A three-jaw gripper lifts oily, hot-rolled blanks, 30 mm in diameter, out of a pallet and puts them into a lathe's chuck. Design the finger for one jaw. Radii are from the gripper's axis with the jaws closed, z from the jaw's top face.

- Jaw: 10 mm wide, M3 threads at radii 26 and 32.5; it opens by 4 mm.
- The blank's end lies at z = 19.
- A pusher, 24 mm in diameter, moves between the closed fingers.
- Neighbouring blanks stand 50 mm away, their ends level with this one's.
- Force: 100 N a jaw. When the wrist stops, a 1 kg part also tilts with up to 2.5 N m.
- The three fingers must centre the blank.
- 1,200 a year.

The pusher's radius is 12 mm, so the gripping face stands at 13 mm when closed. A 30 mm blank is then held at half stroke, and the open fingers clear it by 2 mm a side.

The finger is 36 mm long. It holds the blank from z = 19 to 32, and a slope at the tip leads it on. The post is 8 mm thick. When open its back is at radius 25, 10 mm from the next blank. The wider base is 7 mm high and passes over the neighbours' ends.

Seven 1 mm grooves bite through oil and scale. For that they must be hard, so the finger is milled from 42CrMo4, hardened, and ground on its sole and gripping face.

The tilting moment over 13 mm adds about 190 N at the tip. With the jaw's 100 N that is 68 MPa at the post's root.

The M3 holes have 0.4 mm of play, so the three fingers can be tightened on a gauge bar, which centres them.

The part in FreeCAD (millimetres):

```python
"""Finger. Serrated, so that it holds an oily blank. The three are centred by tightening them on a gauge bar."""

import FreeCAD as App
import Part
from FreeCAD import Vector

CLEARANCE = {3: 3.4, 4: 4.5, 5: 5.5, 6: 6.6, 8: 9, 10: 11, 12: 13.5, 16: 18}
JAW_W = 10
JAW_SCREW_X = (26, 32.5)
FINGER_X, FINGER_L, FINGER_TIP, FINGER_BASE = (13, 37), 36, 8, 7
FINGER_LEAD, FINGER_R = 2, 2
GROOVE_DEPTH, GROOVE_PITCH, GROOVES, GROOVES_Z = 1, 2.2, 7, 24  # serration

inner, outer, back = *FINGER_X, FINGER_X[0] + FINGER_TIP
outline = [(inner, 0), (outer, 0), (outer, FINGER_BASE), (back, FINGER_BASE), (back, FINGER_L), (inner + FINGER_LEAD, FINGER_L), (inner, FINGER_L - 2 * FINGER_LEAD)]
for i in reversed(range(GROOVES)):
    z = GROOVES_Z + (i - (GROOVES - 1) / 2) * GROOVE_PITCH
    outline += [(inner, z + GROOVE_DEPTH), (inner + GROOVE_DEPTH, z), (inner, z - GROOVE_DEPTH)]
outline.append(outline[0])

profile = Part.Face(Part.makePolygon([Vector(x, -JAW_W / 2, z) for x, z in outline]))
finger = profile.extrude(Vector(0, JAW_W, 0))

corner = Vector(back, 0, FINGER_BASE)
finger = finger.makeFillet(FINGER_R, [e for e in finger.Edges if e.CenterOfMass.distanceToPoint(corner) < 0.01])

# finger screws
for x in JAW_SCREW_X:
    finger = finger.cut(Part.makeCylinder(CLEARANCE[3] / 2, FINGER_BASE, Vector(x, 0, 0)))

result = finger
Part.show(result)
```
